A micro gear motor tilts a drone's camera through an acetal gear segment cut from a 32-tooth wheel, module 0.5, 20° pressure angle, whose axis is 14 mm from the motor's. Needed is the part that takes the drive from the motor's 2 mm acetal shaft, which has a flat leaving 1.5 mm, over the 1.55 mm to its end, and may stand at any angle when the part goes on. The motor's clutch slips at 8 mN m, the camera moves 90° and back, there is no grease, and the walls beside the gears stand 2.1 mm apart; yearly need 200,000.

The centre distance settles the teeth: 2 × 14 / 0.5 − 32 = 24, on a pitch radius of 6 mm. The camera's 90° turns the pinion by only 120°, but the shaft can stand at any angle when it is fitted, so the teeth go all the way round.

PA6 is chosen because the mating gear is acetal, and unlike plastics wear each other less when dry. It is injection moulded, with teeth and bore in the same half of the mould so that they stay concentric.

At 8 mN m a tooth carries 8 / 6 = 1.3 N. Over a 1.4 mm face that bends it with about 1.3 / (1.4 × 0.5 × 0.34) = 5.5 MPa, which is low for nylon.

The D-shaped bore is 0.04 mm tight on the round of the shaft, and the flat takes the torque. A 0.3 mm chamfer on one face starts it on the shaft. Its teeth give 0.075 mm of the pair's 0.15 mm backlash.

CAD program (build123d, mm):

```python
"""Tilt pinion."""

import math
from build123d import *

LEAD_IN = 0.3
MODULE = 0.5
PINION_TEETH = 24
BACKLASH = 0.15
GEAR_T = 1.4
DRIVE_SHAFT_D = 2
DRIVE_FLAT = 1.5


def polar(r, angle, x=0.0, y=0.0):
    return x + r * math.cos(math.radians(angle)), y + r * math.sin(math.radians(angle))


def stations(first, last, count):
    return [first + (last - first) * k / (count - 1) for k in range(count)]


def toothed(teeth, angles):
    """Edges of involute teeth at these angles, with 20 degrees of pressure; each gear gives half of the backlash."""
    pitch = MODULE * teeth / 2
    base, root, tip = pitch * math.cos(math.radians(20)), pitch - 1.25 * MODULE, pitch + MODULE
    involute = lambda r: math.tan(a := math.acos(min(base / r, 1))) - a
    half = lambda r: math.degrees((math.pi * MODULE - BACKLASH) / 2 / (2 * pitch) + involute(pitch) - involute(r))
    radii = [root, *stations(max(base, root) + 0.15, tip, 5)]
    edges = []
    for angle in angles:
        flanks = [[Vector(polar(r, angle + way * half(r))) for r in radii[::-way]] for way in (-1, 1)]
        edges += [Edge.make_line(edges[-1] @ 1, flanks[0][0])] if edges else []
        edges += [Edge.make_spline(flanks[0]), Edge.make_line(flanks[0][-1], flanks[1][0]), Edge.make_spline(flanks[1])]
    return edges


teeth = toothed(PINION_TEETH, [(k + 0.5) * 360 / PINION_TEETH for k in range(PINION_TEETH)])
with BuildPart() as pinion:
    with BuildSketch():
        add(Face(Wire([*teeth, Edge.make_line(teeth[-1] @ 1, teeth[0] @ 0)])))
        with BuildSketch(mode=Mode.SUBTRACT):  # 0.04 tight on the D shaft
            Circle(DRIVE_SHAFT_D / 2 - 0.02)
            with Locations((0, DRIVE_FLAT - DRIVE_SHAFT_D / 2 + 1)):
                Rectangle(3, 2, mode=Mode.SUBTRACT)
    extrude(amount=GEAR_T)
    chamfer(pinion.faces().sort_by(Axis.Z)[0].inner_wires()[0].edges(), LEAD_IN)

result = pinion.part
```
